Two gripper jaws swing on pivots 1120 mm apart. A single link crosses from above the front pivot to below the rear one, so that both jaws open and close together.

From the point midway between the pivots, with the rear and up positive:
- front pin at -449.3 mm, 127.0 mm up;
- rear pin at +475.0 mm, 115.0 mm down;
- both pins are 20 mm, in forks 26 mm wide. Their bushes are 24 mm outside and 25 mm long.
- Two fixed 50 mm square stays cross the plane at ±350 mm, at pivot height. Pass over the front one and under the rear one.

If only one jaw meets the bricks, the link carries up to 34 kN, in pull or push. The jaws swing 15 degrees. Dusty; no regular greasing. 20 a year.

The pins are 955.5 mm apart and the straight line between them clears both stays, so the link can be a straight bar. I saw it from 40 x 25 mm flat in S355, 1005 mm long, which leaves about 25 mm beyond each hole centre. The 25 mm thickness matches the bushes and leaves 1 mm of play in the forks.

The weakest section is beside a bush: (40 - 24) x 25 = 400 mm². At 34 kN that is 85 MPa. In push, the bar would buckle across its 25 mm side at about 118 kN, some 3.5 times the load.

The holes are reamed to 24 mm for pressed-in self-lubricating bushes. Their distance sets how evenly the jaws meet, so both are reamed in one clamping.

CAD program (CadQuery, mm):

```python
"""Jaw link, drawn about its own middle: its length lies along x, its holes along z. The heights in LINK_PINS count from 1750 below the pivots."""

import cadquery as cq

BACK = (0, 1, 0)
UP = (0, 0, 1)
PIVOT_Y = 560
PIVOT_Z = 1750
ARM_X = 400
ARM_H = 80
KNEE_Z = 1830
ARM_CRANK = 22
LUG_L = 45
EYE_W = 25
LINK_BUSH_D = 24
LINK_AT = 85
LINK_DROP = 115
LINK_W = 40


def arm_place(x, s, out=0):
    """On the front jaw's upper arm, s from the knee and out toward the clamp's middle."""
    knee = cq.Location(cq.Plane(origin=(x, -PIVOT_Y, KNEE_Z), xDir=UP, normal=BACK))
    return knee * cq.Location((0, 0, 0), (0, 1, 0), -ARM_CRANK) * cq.Location((s, 0, out))


LUG_OUT = ARM_H / 2 + LUG_L
LINK_PINS = (
    cq.Vector(arm_place(ARM_X, LINK_AT, LUG_OUT).toTuple()[0]),
    cq.Vector(ARM_X, PIVOT_Y - LUG_OUT, PIVOT_Z - LINK_DROP),
)
LINK_L = (LINK_PINS[1] - LINK_PINS[0]).Length

link = (
    cq.Workplane("XY")
    .box(round(LINK_L) + 50, LINK_W, EYE_W)
    .faces(">Z")
    .workplane(origin=(0, 0, 0))
    .pushPoints([(-LINK_L / 2, 0), (LINK_L / 2, 0)])
    .hole(LINK_BUSH_D)
)

result = link
```
